Solar string leads plug into the underside of a wall box. This is the panel connector's body for the plus leads.
- Datum: outer face of the box wall on the connector's axis; z outward.
- Wall: 3 mm, hole 12.3 mm, with an 18.4 x 1 mm rubber washer outside and an M12 x 1.5 nut, 5 mm thick, inside.
- Incoming plug: its barrel reaches 22.5 mm past the shoulder that meets this body's rim. The first 4.5 mm of that are a step of 9.2 mm diameter with a 1.5 mm O-ring in a 7.3 mm groove; the other 18 mm have 8 mm diameter. Two latch arms, 3 mm wide, lie 6.8 to 8 mm from the axis; their barbs reach 8.8 mm and catch 7.7 mm past the same shoulder.
- Pin contact, fitted from inside: 4 mm, tip at z 24; collar 6.6 mm, front at z 3; crimp end at z -7. A split retainer on it springs open to 6.2 mm at z 8.
- Next connector 26 mm away; at most z 40.
- 500 V, outdoors, IP65 when mated, self-extinguishing. Unplugged, a 12 mm finger can't touch the pin.
- 80,000 a year.

The plug fixes the inside: a bore of 8.1 mm for its barrel, 23 mm deep, and a mouth of 9.7 mm for its step. In that mouth the O-ring has 1.21 mm of its 1.5 mm, a squeeze of about 19%, which seals. The mouth is also narrower than the test finger, and the pin's tip lies 12 mm inside it.

I mould the body in PA6 V0, parted along its axis. Two end cores form the bore and meet at z 8. There a 5.5 mm neck ends in a shoulder: the pin's collar stops against one end of the neck and the retainer opens behind the other, so the pin is held against both push and pull.

Wings beside the 12 mm sleeve have slots for the latch arms and windows where the barbs catch. They are cored to a 1.6 mm web, to avoid thick nylon.

An 18.8 mm flange covers the washer. The M12 stem is 13 mm long: it takes wall and nut and still surrounds the live crimp by 6 mm.

The part in CadQuery (millimetres):

```python
"""PV male."""

import math

import cadquery as cq

DRAFT = 0.5
STEM_D = 12
STEM_L = 13
FLANGE = (0.8, 3)
PV_W = 18.8
PV_T = 9
MALE_L = 36
COLLAR = (1, 3)
PIN_CATCH = 8
RETAINER_D = 6.2
NECK_D = 5.5


def drafted(plane, x0, x1, y0, y1, amount, taper=DRAFT):
    """A rectangle extruded so that it narrows away from its plane."""
    inset = abs(amount) * math.tan(math.radians(taper))
    return (
        plane.center((x0 + x1) / 2, (y0 + y1) / 2)
        .rect(x1 - x0, y1 - y0)
        .workplane(offset=amount)
        .rect(x1 - x0 - 2 * inset, y1 - y0 - 2 * inset)
        .loft(ruled=True)
    )


def turned(points):
    """An outline of (radius, z) revolved about z."""
    return cq.Workplane("XZ").polyline(points).close().revolve(360, (0, 0, 0), (0, 1, 0))


def pv_body(length, pockets):
    """Threaded stem, flange, sleeve and cored wings."""
    r = STEM_D / 2
    body = turned([
        (0, -STEM_L), (r - 0.7, -STEM_L), (r, 0.7 - STEM_L), (r, FLANGE[0] - 0.05),
        (PV_W / 2, FLANGE[0] + 0.05), (PV_W / 2, FLANGE[1]),
        (r, FLANGE[1] + 0.5), (r, length - 0.05), (4.9, length), (0, length),
    ])
    wing = PV_W / 2 - 0.2
    wings = drafted(cq.Workplane("XZ"), -wing, wing, FLANGE[1] - 1, length, PV_T / 2, taper=2)
    body = body.union(wings.mirror("XZ", union=True))
    for z0, z1 in pockets:
        core = drafted(cq.Workplane("XZ", origin=(0, -r, 0)), 5.3, 7.9, z0, z1, 0.8 - r, taper=1)
        body = body.cut(core.mirror("XZ", union=True).mirror("YZ", union=True))
    return body


def contact_seat(catch):
    """A body's bore from behind: the collar's seat, a neck, and the retainer's shoulder."""
    return [(0, -STEM_L), (3.7, -STEM_L), (3.38, COLLAR[1]), (NECK_D / 2 + 0.12, COLLAR[1]), (NECK_D / 2, catch), (RETAINER_D / 2, catch)]


def latch_slots():
    slot = drafted(cq.Workplane("XY", origin=(0, 0, MALE_L)), 6.05, 8.15, -2.2, 2.2, -8)
    return slot.mirror("YZ", union=True)


body = pv_body(MALE_L, [(4.5, 10), (12, 23)])

# windows where the mate's barbs catch
window = drafted(cq.Workplane("XZ"), 6.05, PV_W, MALE_L - 11.5, MALE_L - 7.5, PV_T, taper=-2)
body = body.cut(window.mirror("XZ", union=True).mirror("YZ", union=True))
body = body.cut(latch_slots())

floor, step = MALE_L - 23, MALE_L - 5  # PV male: mouth 9.7 x 5, bore 8.1 x 23
bore = turned(contact_seat(PIN_CATCH) + [(3.15, floor), (4.05, floor), (4.21, step), (4.83, step), (4.88, MALE_L), (0, MALE_L)])

result = body.cut(bore)
```
